- Leads room air into a vacuum pump's gas ballast duct and carries the rubber cap that opens and shuts this way by half a turn. 3,000 a year.
- Heights are from the housing's flat deck. The 16 mm duct opens there, 4.5 mm off the tube's axis, inside an O-ring groove from 27.5 to 32.5 mm across.
- A top plate holds the tube down with about 1 kN. It has a 20 mm hole and, underneath, a recess 34.4 mm wide and 2.85 mm deep. It must grip before it touches the deck.
- Cap: bore 12.5 mm, from 4 mm up to a closed end at 24.2 mm. An inward bead, 11.3 mm across, lies between 7 and 9.8 mm. A channel 2.6 mm wide runs up one side of the bore to 19 mm.
- The cap is pushed on and turned by hand, and must not work off.
- Clean room air at 12 to 40 °C.

Only room air passes here, so aluminium 6061 will do without a coating. The tube is turned from bar and cross-drilled.

Its foot, 34 mm across and 3 mm thick, covers the O-ring groove and stands 0.15 mm proud of the plate's recess, so the plate clamps the foot first. That grip also keeps the tube still while the cap is turned.

The stem is 13 mm across, 0.5 mm more than the cap's bore. The stretched rubber seals on it and holds its setting by friction. A groove 11.8 mm across, from 7 to 10 mm high, takes the bead and keeps the cap on. The top narrows to 11 mm, less than the bead, so the cap starts easily.

Air enters by one 1.5 mm side hole at 17 mm height. The channel is about 0.5 mm wider on each side, so the cap need not be set exactly. With the channel turned away, plain rubber covers the hole. The 8 mm bore is blind and leaves a 2.5 mm wall, or 1.9 mm at the groove.

The part in FreeCAD (millimetres):

```python
"""Ballast tube."""

from math import radians, tan

import FreeCAD as App
import Part
from FreeCAD import Vector

FOOT_D = 34
FOOT_T = 3
BALLAST_VENT = 17
VENT_D = 1.5
BORE_D = 8
BORE_DEPTH = BALLAST_VENT + 2
BORE_TIP = BORE_DEPTH + BORE_D / 2 * tan(radians(20))

# Half section (r, z), with the blind bore and its drill point
BALLAST_TUBE = [
    (0, 24), (5.5, 24), (6.5, 22), (6.5, 10), (5.9, 10), (5.9, 7), (6.5, 7),
    (6.5, FOOT_T), (FOOT_D / 2, FOOT_T), (FOOT_D / 2, 0),
    (BORE_D / 2, 0), (BORE_D / 2, BORE_DEPTH), (0, BORE_TIP),
]


def turned(points):
    """A solid of revolution about z."""
    outline = Part.makePolygon([Vector(r, 0, z) for r, z in points + points[:1]])
    return Part.Face(outline).revolve(Vector(0, 0, 0), Vector(0, 0, 1), 360)


pipe = turned(BALLAST_TUBE)

# Vent through one wall, from the bore out past the tube
vent = Part.makeCylinder(VENT_D / 2, 10, Vector(0, 0, BALLAST_VENT), Vector(1, 0, 0))

result = pipe.cut(vent)
Part.show(result)
```
